Background: a coreless motor, standing shaft down, drives a toy's propeller through one pair of gears. Design the small gear; 200,000 are needed a year. Heights are from the toy's underside.

1. Shaft: 1 mm, with ten fine ridges to 1.06 mm over its last 3 mm. It ends at 11.6. The gear is pressed on from that end and has no other fixing.
2. Mating wheel: nylon, 36 teeth, module 0.3, 20°, tip radius 5.76, root radius 4.95, teeth from 10.9 to 13.15. The axes are 7.04 mm apart and may be 0.1 out either way.
3. Reduction: 3.6 to 1.
4. Motor torque 0.67 mN·m rated, 0.9 peak, at up to 53,800 rpm.
5. It goes in with the motor through a 6.4 mm hole, and the motor's nose comes down to 15.4.

The reduction fixes ten teeth. At module 0.3 that is a pitch circle of only 3 mm, so the wall between tooth root and shaft is the worry. Shifting the profile outward by 0.3 module thickens the roots and leaves 0.66 mm there.

I don't trust that wall to hold the press fit alone. A plain hub, 3.8 mm across and 1.3 high, sits above the teeth and adds a grip with 1.4 mm of wall round it. It passes the 6.4 mm hole and ends 0.3 mm short of the motor's nose. The bore is 0.96 mm, with a lead-in at the hub's end, where the shaft enters.

The teeth are 2.2 mm long and overlap the wheel by 1.55 mm. Their tips clear the wheel's roots by 0.2 mm and the wheel's tips clear theirs by 0.14, so centres 0.1 mm too close don't jam.

Moulded acetal runs quietly on nylon and is cheap at this size.

The model, in build123d:

```python
"""Pinion, hub up. z = 0 is the lower end of its teeth, 11.6 above the toy's underside."""

from functools import cache
from math import acos, cos, degrees, radians, sin, tan
from build123d import *

FOOT = (Align.CENTER, Align.CENTER, Align.MIN)
HEAD = (Align.CENTER, Align.CENTER, Align.MAX)
MODULE = 0.3
PRESSURE_ANGLE = 20
BACKLASH = 0.09
DEDENDUM = 1.5
PINION_TEETH = 10
PINION_SHIFT = 0.3
PINION_ADDENDUM = 0.95
PINION_W = 2.2
PINION_BORE = 0.96
PINION_HUB_D, PINION_HUB_H = 3.8, 1.3  # over the teeth: it bears the press on the shaft


def polar(r, angle, z=0):
    return (r * cos(radians(angle)), r * sin(radians(angle)), z)


def gear_outline(teeth, shift=0, addendum=1):
    """Involute teeth, the first on +x; each wheel gives half of the backlash."""
    pitch_r, alpha = MODULE * teeth / 2, radians(PRESSURE_ANGLE)
    base_r, tip_r, root_r = pitch_r * cos(alpha), pitch_r + MODULE * (addendum + shift), pitch_r - MODULE * (DEDENDUM - shift)
    involute = lambda a: degrees(tan(a) - a)
    at_pitch = 90 / teeth + degrees((shift * MODULE * tan(alpha) - BACKLASH / 4) / pitch_r)
    half = lambda r: at_pitch + involute(alpha) - involute(acos(min(base_r / r, 1)))
    radii, step = (root_r, pitch_r, tip_r), 360 / teeth
    with BuildSketch() as outline:
        with BuildLine():
            for a in (k * step for k in range(teeth)):
                ThreePointArc(*(polar(r, a - half(r)) for r in radii))
                Line(polar(tip_r, a - half(tip_r)), polar(tip_r, a + half(tip_r)))
                ThreePointArc(*(polar(r, a + half(r)) for r in reversed(radii)))
                Line(polar(root_r, a + half(root_r)), polar(root_r, a + step - half(root_r)))
        make_face()
    return outline.sketch


@cache
def make_pinion():
    teeth = gear_outline(PINION_TEETH, PINION_SHIFT, PINION_ADDENDUM)
    with BuildPart() as pinion:
        with BuildSketch():
            add(teeth)
        extrude(amount=PINION_W)
        with Locations((0, 0, PINION_W)):
            Cylinder(PINION_HUB_D / 2, PINION_HUB_H, align=FOOT)
        Hole(PINION_BORE / 2)
        with Locations((0, 0, PINION_W + PINION_HUB_H)):
            Cone(PINION_BORE / 2, PINION_BORE / 2 + 0.15, 0.3, align=HEAD, mode=Mode.SUBTRACT)
    return pinion.part


result = make_pinion()
```
